The metering stage of a photoresist pump needs a head: the chamber from which each shot goes to the wafer. Air left inside would spoil the shot.

All heights start at the upper face of the stage's film. The film is 0.25 mm thick, free over Ø83, and rises 8.1 mL into the head. Round it lies a retainer, Ø86 bore and 3 high, which centres and seats the head. An O-ring of 2 mm cord sits on the film inside that bore. A hand ring with a Ø86 bore drops over the head and presses down at 7.5, at a mean radius of 46.5.

Two M10 x 1 tube stubs with Ø13.5 collars screw in. The outlet stands on the axis, seated at 24.5. The inlet slants up at 30° from level; its axis crosses the head's at 3, and it seats 25.3 from there.

A shut line gives 8.6 bar, lifting 5.0 kN. Resist contains NMP. Yearly: 300.

Air decides the layout. The dish under the head is highest in the middle, and the outlet leaves from there straight up through a Ø6 bore. The inlet opens at the same place.

The dish is 4 mm deep and holds 9.8 mL, so the film's 8.1 mL never fills it. Its edge is rounded to R35, which keeps the bending strain of the rolling film to 0.25 / 70 = 0.36%.

Outside, the head is a cone with flanks 30° from upright. They stand square to the slanted port, so a shallow Ø15 spot face makes its seat.

The weakest section is at the cone's foot, radius 28, where 5.55 mm remains over the dish. Leaving out the relief from the pressure beneath, 5000 x 18.5 / (2π x 28) = 526 N mm per mm, and 6 x 526 / 5.55² = 102 MPa. 316L yields at about 170.

Spigot, O-ring step and dish are turned in one chucking. The slanted port is milled, and the head is electropolished.

The model, in build123d:

```python
"""Dispense head."""

from math import radians, tan
from build123d import *

PORT_THREAD = (10, 1)
RING_Z = 155.5
RING_H = 15
RING_LIP = 3
LAND_Z = 160
RETAINER_T = 3
RETAINER_BORE = 86
DISH_D, DISH_EDGE_R, DISH_FLOOR_D, DISH_FLOOR_R, DISH_H = 76, 35, 35, 110, 4  # 9.8 mL, and 83 across where its edge runs out
RIM_GROOVE_W = 2.65
RIM_GROOVE_H = 1.55
HEAD_FLANGE_D, HEAD_FLANGE_TOP = 100, RING_Z + RING_H - RING_LIP - LAND_Z
FIT = 0.06  # play of a spigot in its register
CONE_TOP_D, CONE_TOP, CONE_ANGLE = 36.4, 184.5, 30
SLANT_Z = 163
SLANT_SEAT = 25.3
PASSAGE = 6
PORT_MOUTH_D = 10.9
PORT_MOUTH = 2
PORT_TAP = 9
PORT_DEPTH = 10.5
PORT_LEAD_D = 11.5  # the O-ring's lead-in
SPOT_D = 15
BASE = (Align.CENTER, Align.CENTER, Align.MIN)
TOP = (Align.CENTER, Align.CENTER, Align.MAX)


def lift(z):
    return Pos(0, 0, z)


def turn(angle):
    return Rot(0, 0, angle)


def outward(angle, rise=0):
    """Points z away from the upright axis: so many degrees round from +x, and so many above level."""
    return turn(angle) * Rot(0, 90 - rise, 0)


SLANT_PORT = lift(SLANT_Z - LAND_Z) * outward(0, CONE_ANGLE) * lift(SLANT_SEAT)


def profile(*corners):
    """Half section of a round piece, from its (radius, z) corners; a third number rounds the corner."""
    with BuildSketch(Plane.XZ) as section:
        Polygon(*[corner[:2] for corner in corners], align=None)
        for r, z, *rounded in corners:
            if rounded:
                fillet(section.vertices().sort_by_distance((r, z))[0], *rounded)
    return section.sketch


def port(sink=0):
    """A straight-thread port down from z = 0, with an O-ring's seat in its mouth; sink makes that seat so much longer."""
    d, pitch = PORT_THREAD
    with BuildPart() as part:
        Cone(0, PORT_LEAD_D / 2, PORT_LEAD_D / 2 / tan(radians(30)), align=TOP)
        Cylinder(PORT_MOUTH_D / 2, sink + PORT_MOUTH, align=TOP)
        Cylinder(d / 2, sink + PORT_TAP, align=TOP)
        Cylinder((d - pitch) / 2, sink + PORT_DEPTH, align=TOP)
    return part.part


def dish():
    """The hollow on either side of a diaphragm, up from z = 0. The film rolls onto its edge, and can lie in it without yielding."""
    r = RETAINER_BORE / 2
    with BuildPart() as part:
        revolve(profile((0, -1), (r, -1), (r, 0), (DISH_D / 2, 0, DISH_EDGE_R), (DISH_FLOOR_D / 2, DISH_H, DISH_FLOOR_R), (0, DISH_H)), Axis.Z)
    return part.part


def head_foot():
    """Corners of a head's spigot and flange. It seats on the retainer only: the dish takes its underside just clear of the film.

    The O-ring lies in a step of the spigot, and the retainer's bore backs it against the pressure."""
    r, spigot, step = HEAD_FLANGE_D / 2, RETAINER_BORE / 2 - FIT, RETAINER_BORE / 2 - RIM_GROOVE_W
    return [(0, 0), (step - 0.2, 0), (step, 0.2), (step, RIM_GROOVE_H), (spigot, RIM_GROOVE_H), (spigot, RETAINER_T),
            (r - 0.3, RETAINER_T), (r, RETAINER_T + 0.3), (r, HEAD_FLANGE_TOP - 0.5), (r - 0.5, HEAD_FLANGE_TOP)]


top = CONE_TOP - LAND_Z
foot = CONE_TOP_D / 2 + (top - HEAD_FLANGE_TOP) * tan(radians(CONE_ANGLE))
with BuildPart() as part:
    revolve(profile(*head_foot(), (foot, HEAD_FLANGE_TOP), (CONE_TOP_D / 2, top), (0, top)), Axis.Z)
    add(dish(), mode=Mode.SUBTRACT)
    with Locations(lift(top)):
        add(port(), mode=Mode.SUBTRACT)
        Hole(PASSAGE / 2)
    with Locations(SLANT_PORT):
        Cylinder(SPOT_D / 2, 3, align=BASE, mode=Mode.SUBTRACT)
        add(port(), mode=Mode.SUBTRACT)
        Cylinder(PASSAGE / 2, SLANT_SEAT, align=TOP, mode=Mode.SUBTRACT)

result = part.part
```
